For the balancing cylinder of a robot arm, please design the tube between its two ends. The piston has seals for a 60 mm bore. Oil on the head's side reaches 240 bar, where a safety valve opens; the other side breathes air. The ends pull apart with 38 kN.

Measure from the centre of the bottom's eye. The bottom has a floor at 64 and an M75 x 2 thread from 69 to 88. The head has an M76 x 2 thread from 384 to 406, then a smooth bore of 70 from 411 to a stop at 420.

Vessels stand out sideways from the head. Once both eyes are fixed, the fitter must be able to turn head and tube together by up to half a turn either way, and lock them with a slotted nut, M75 x 2 and 13 high. Oil-tight at the head. 1,000 a year.

Cylinder tube of S355 is sold for this; I turn the outside and grind the bore to 60. In the middle it is 80 across. That 10 mm wall is thick for its radius, so the oil strains it most at the bore: 24 x (40² + 30²) / (40² - 30²) = 86 MPa.

At the head the M76 x 2 thread carries the pull, and a smooth nose of 69.92 enters the 70 bore up to the stop. An O-ring groove in the nose, 66.8 at its root, makes the joint tight. The wall there is 3.4, the thinnest of all. Even with full pressure inside and none outside it would see 24 x (33.4² + 30²) / (33.4² - 30²) = 224 MPa, under the steel's 355.

The adjustment belongs at the air end, where nothing has to seal. The M75 x 2 thread is 39 long: enough for the bottom's 19, the nut's 13 and some travel. The tube starts at 65, 1 mm off the floor, which is just what half a turn needs. Reliefs end both threads.

The part in CadQuery (millimetres):

```python
"""Barrel."""

import cadquery as cq

SLIP = 0.04
GROOVE = 3.2
EDGE = 1.5
SPIGOT = 70 - 2 * SLIP

# (diameter, z) points, every proud corner chamfered
OUTSIDE = [
    (75 - 2 * EDGE, 65), (75, 65 + EDGE),
    (75, 104), (72, 104), (72, 109),  # groove
    (77.5, 109), (80, 110.25), (80, 377), (78, 378),
    (73, 378), (73, 383), (76, 383),  # groove
    (76, 410 - EDGE), (76 - 2 * EDGE, 410), (SPIGOT, 410),
    (SPIGOT, 413), (70 - GROOVE, 413), (70 - GROOVE, 416), (SPIGOT, 416),  # groove
    (SPIGOT, 420 - EDGE), (SPIGOT - 2 * EDGE, 420),
]
INSIDE = [(60 + 2 * EDGE, 65), (60, 65 + EDGE), (60, 420 - EDGE), (60 + 2 * EDGE, 420)]


def make_barrel():
    return (
        cq.Workplane("XZ")
        .polyline([(d / 2, z) for d, z in OUTSIDE + INSIDE[::-1]])
        .close()
        .revolve(360, (0, 0, 0), (0, 1, 0))
    )


result = make_barrel()
```
